- Carries a microlitre syringe on a vertical slide; it comes off by hand.
- Datum: the slide's flat front, 46 wide. Positions are (right, up from its lower edge).
- Slide: magnets of 10 x 3, flush, at (0, 6.5) and (0, 84.5). Two 3 mm pins at (±8.5, 56) stand out 3. A block starts at height 92.
- Syringe: axis 18 ahead. Barrel 6.6 across, from height 2 to 76; its top 2 mm are a flange of 12.
- Two plastic pieces hold it, by M3 thumb screws. A flat strap clamps the flange from above, its screw 8 ahead. A latch crosses the barrel; it turns about (-12, 47), with its back 22.1 ahead, and bears on the barrel by a soft pad 1 thick.
- Loads: 40 N down, 30 N up.
- A moving block rises to height 10, 4 to 10 ahead, between 4 and 18 left.
- 500 a year.

I mill the holder from 6061: a plate 3 thick, 46 wide and 91 high, with two shelves and a post in one piece, so the barrel's seats stay in line.

Aluminium is not magnetic, so two more magnets of 10 x 3 are glued into the plate's 10.1 holes, to attract the slide's. The pins take the force and the magnets only the tipping. With 40 N at 18 ahead, the upper magnet must hold 720 / 84.5 = 9 N.

The shelves are 30 wide and 3 thick, with slots of 6.7 for the barrel. The flange lies on the upper one. There 40 N act 15 from the plate: 600 N mm on 30 x 3, or 13 MPa. The lower shelf starts at height 12, 2 above the moving block.

A heel at the back of the upper shelf is as high as the flange. The strap lies on both, and its screw between them presses the flange down against the 30 N.

The post, 8 across, holds the latch 0.8 in front of the barrel, which squeezes its pad by 0.2. Three oval windows go through the plate.

The model, in FreeCAD:

```python
"""Syringe holder. The slide's front is y = -22, with -y ahead; its lower edge is z = -101."""

import FreeCAD as App
import Part
from FreeCAD import Vector

DOWEL_D = 3
SLIDE_W, SLIDE_Y, SLIDE_Z = 46, (-22, -17), (-101, 184)
OVALS, OVAL = [(0, -63), (-13, -78), (13, -78)], (14, 12)
MAGNET_D = 10
HOLDER_MAGNETS = [(0, -16.5), (0, -94.5)]
HOLDER_PINS = [(-8.5, -45), (8.5, -45)]
NEEDLE_Y = -40
BARREL_D = 6.6
BARREL_Z = (-99, -25)
FLANGE_D = 12
FLANGE_T = 2
HOLDER_T, HOLDER_TOP, SHELF_W, SHELF_T, LOWER_SHELF_Z, LATCH, LATCH_W = 3, -10, 30, 3, -89, (-12, -54), 8
HOLDER_FRONT = NEEDLE_Y - BARREL_D / 2
LATCH_PAD = (6, 1)
LATCH_SQUEEZE = 0.2
LATCH_Y = HOLDER_FRONT - LATCH_PAD[1] + LATCH_SQUEEZE
FLANGE_CLAMP_SCREW = (0, -30)
FLANGE_CLAMP_HEEL = 1.5
FLANGE_CLAMP_RELIEF = 0.5
UP = (0, 0, 1)
FRONT = (0, -1, 0)
BACK = (0, 1, 0)
PITCH = {2: 0.4, 2.5: 0.45, 3: 0.5, 4: 0.7, 5: 0.8, 6: 1, 10: 1}
RUN = 0.05


def on(normal, level, points):
    """Places on the face that looks along normal at level; points give the other two coordinates."""
    k = [abs(n) for n in normal].index(1)
    inward = Vector(*[-n for n in normal])
    return [(Vector(*p[:k], level, *p[k:]), inward) for p in points]


def about(size, middle=0):
    return (middle - size / 2, middle + size / 2)


def block(x, y, z):
    corner = Vector(min(x), min(y), min(z))
    return Part.makeBox(abs(x[1] - x[0]), abs(y[1] - y[0]), abs(z[1] - z[0]), corner)


def oval(x, z, y, depth):
    """Upright slot through the plate, from y towards the front."""
    r = OVAL[1] / 2
    h = (OVAL[0] - OVAL[1]) / 2
    a, b = Vector(x + r, y, z - h), Vector(x + r, y, z + h)
    c, d = Vector(x - r, y, z + h), Vector(x - r, y, z - h)
    wire = Part.Wire([
        Part.LineSegment(a, b).toShape(),
        Part.Arc(b, Vector(x, y, z + h + r), c).toShape(),
        Part.LineSegment(c, d).toShape(),
        Part.Arc(d, Vector(x, y, z - h - r), a).toShape(),
    ])
    return Part.Face(wire).extrude(Vector(*FRONT) * depth)


def bore(shape, places, d, depth, lead_in=0, point=False):
    for p, inward in places:
        shape = shape.cut(Part.makeCylinder(d / 2, depth, p, inward))
        if lead_in:
            shape = shape.cut(Part.makeCone(d / 2 + lead_in, d / 2, lead_in, p, inward))
        if point:
            shape = shape.cut(Part.makeCone(d / 2, 0, 0.3 * d, p + inward * depth, inward))
    return shape


def tap_blind(shape, places, d, depth):
    shape = bore(shape, places, d, depth)
    return bore(shape, places, d - PITCH[d], depth + 3 * PITCH[d], point=True)


back, face, seat = SLIDE_Y[0], SLIDE_Y[0] - HOLDER_T, BARREL_Z[1] - FLANGE_T

holder = block(about(SLIDE_W), (face, back), (SLIDE_Z[0], HOLDER_TOP))
for x, z in OVALS:
    holder = holder.cut(oval(x, z, back, HOLDER_T))

shelves = []
for z in (LOWER_SHELF_Z, seat - SHELF_T):
    shelves.append(block(about(SHELF_W), (HOLDER_FRONT, face), (z, z + SHELF_T)))  # the flange lies on the upper one
shelves.append(block(about(SHELF_W), (NEEDLE_Y + FLANGE_D / 2 + 0.2, face), (seat, BARREL_Z[1] - FLANGE_CLAMP_RELIEF)))
shelves.append(block(about(SHELF_W), (face - FLANGE_CLAMP_HEEL, face), (seat, BARREL_Z[1])))
holder = holder.multiFuse(shelves).removeSplitter()
holder = holder.cut(block(about(BARREL_D + 0.1), (HOLDER_FRONT, NEEDLE_Y + BARREL_D / 2), (SLIDE_Z[0], HOLDER_TOP)))

latch_post = Part.makeCylinder(LATCH_W / 2, face - LATCH_Y, Vector(LATCH[0], face, LATCH[1]), Vector(*FRONT))
holder = holder.fuse(latch_post).removeSplitter()

holder = tap_blind(holder, on(FRONT, LATCH_Y, [LATCH]), 3, 6)
holder = bore(holder, on(UP, BARREL_Z[1], [FLANGE_CLAMP_SCREW]), 3, FLANGE_T + SHELF_T)
holder = bore(holder, on(BACK, back, HOLDER_MAGNETS), MAGNET_D + 0.1, HOLDER_T)
holder = bore(holder, on(BACK, back, HOLDER_PINS), DOWEL_D + RUN, HOLDER_T, 0.3)

result = holder.removeSplitter()
Part.show(result)
```
